A robot's forearm is rolled by a gear wheel with cables through its middle. On an x axis along the forearm, the 12-tooth pinion (module 1, profile shift +0.4) has its teeth from 128 to 138, 80 mm off the axis. The forearm's bearing begins at x = 140 with a 70 mm bore; its clamp ring, 90 mm inside and 124 outside, lies from 137 to 140, with screw heads reaching back to 133 on a 112 mm circle. A sleeve with a 45.99 mm spigot comes from the front as far as 136, and a cable pipe with a 45.96 mm spigot from the rear as far as 132. Ten M5 screws on a 58 mm circle clamp all three together, and a 5 mm dowel in the sleeve, at radius 29, sets the angle. The casing leaves 154 mm across. Peak torque is 50 N m, and we can't grind teeth.

Centres of 80 mm and a 12-tooth pinion give 160 - 12 = 148 teeth. With a shift of -0.4 to match the pinion, the wheel is 149.2 mm across and clears the casing by 2.4 mm a side.

At 50 N m a tooth carries 50 / 0.074 = 676 N. Over a 10 mm face that is about 150 MPa at the root with a form factor of 0.45, which suits tempered 42CrMo4. The wheel is turned from tempered bar and its seats are ground. The teeth are hobbed last, on those seats, so they run true without grinding.

The 46 mm bore takes both spigots, and the sleeve's closer fit centres the wheel. An 80 mm hub reaches x = 140 and bears on the bearing's inner ring.

The clamp ring would foul a plain disc. A groove from 82 to 132 mm across and 6 mm deep swallows it, leaving 1 mm beyond the screw heads and a 4 mm web.

CAD program (CadQuery, mm):

```python
"""J4 wheel, which rolls the forearm. The x axis along the forearm is z here, with the same zero."""

import math
from math import acos, cos, degrees, radians, sin, tan
import cadquery as cq


def polar(radius, angle):
    return radius * cos(radians(angle)), radius * sin(radians(angle))


def ring(circle, count, start=0):
    return [polar(circle / 2, start + 360 * k / count) for k in range(count)]


SNUG = 0.02
LEAD_IN = 0.5
J4_PLAY = 0.04
CLEAR = {3: 3.4, 4: 4.5, 5: 5.5, 6: 6.6, 8: 9, 12: 13, 16: 18}
DOWEL = 5
MODULE, TEETH, SHIFT = 1, 148, -0.4
START, END = 128, 138
J4_BEARING_AT = 140
FOREARM_SCREWS = ring(58, 8, 22.5)
J4_SPIGOT = 46
SHAFT_SCREWS = ring(58, 2)
WHEEL_DOWEL = (0, -29)


def tooth_gap():
    """The gap of a 20 degree involute gear, next to a tooth on +x."""
    pitch, slope = MODULE * TEETH / 2, radians(20)
    base, root, tip = pitch * cos(slope), pitch + (SHIFT - 1.25) * MODULE, pitch + (SHIFT + 1.05) * MODULE
    half_tooth = 90 / TEETH + degrees((SHIFT * MODULE * tan(slope) - J4_PLAY / 4) / pitch)

    def flank(radius, side):
        roll = acos(min(base / radius, 1))
        half_gap = 180 / TEETH - half_tooth + degrees(tan(roll) - roll - tan(slope) + slope)
        return polar(radius, 180 / TEETH + side * half_gap)

    radii = [root + (tip - root) * (k / 6) ** 1.5 for k in range(7)]
    rising = [flank(radius, -1) for radius in radii]
    falling = [flank(radius, 1) for radius in reversed(radii)]
    return (
        cq.Workplane("XY", origin=(0, 0, START))
        .moveTo(*rising[0])
        .spline(rising[1:], includeCurrent=True)
        .lineTo(*polar(tip + MODULE, 180 / TEETH))
        .lineTo(*falling[0])
        .spline(falling[1:], includeCurrent=True)
        .close()
        .extrude(END - START)
        .val()
    )


# Turned blank with its bearing seat and bore
wheel = (
    cq.Workplane("XY", origin=(0, 0, START))
    .circle(149.2 / 2)
    .extrude(END - START)
    .edges("%CIRCLE")
    .chamfer(LEAD_IN)
    .faces(">Z")
    .workplane()
    .circle(80 / 2)
    .extrude(J4_BEARING_AT - END)
    .faces(">Z")
    .edges()
    .chamfer(LEAD_IN)
    .faces(">Z")
    .workplane()
    .hole(J4_SPIGOT)
    .edges("%CIRCLE")
    .edges(cq.selectors.RadiusNthSelector(0))
    .chamfer(LEAD_IN)
)

# Web
web = cq.Workplane("XY", origin=(0, 0, END - 6)).circle(132 / 2).circle(82 / 2).extrude(7)
wheel = wheel.cut(web)

# Forearm and shaft screws
wheel = (
    wheel.copyWorkplane(cq.Workplane("XY", origin=(0, 0, J4_BEARING_AT)))
    .pushPoints(FOREARM_SCREWS + SHAFT_SCREWS)
    .hole(CLEAR[5])
)

# Dowel, reamed 7 deep after a drill 8 deep
ream, drill = (DOWEL + SNUG) / 2, 4.8 / 2
dowel = (
    cq.Workplane("XZ", origin=(*WHEEL_DOWEL, J4_BEARING_AT))
    .polyline([(0, 0), (ream, 0), (ream, -7), (drill, -7), (drill, -8), (0, -8 - drill * tan(radians(20)))])
    .close()
    .revolve(360, (0, 0, 0), (0, 1, 0))
)
wheel = wheel.cut(dowel)

# Teeth
gap = tooth_gap()
gaps = cq.Workplane("XY").polarArray(0, 0, 360, TEETH).eachpoint(lambda place: gap.moved(place))
result = wheel.cut(gaps)
```
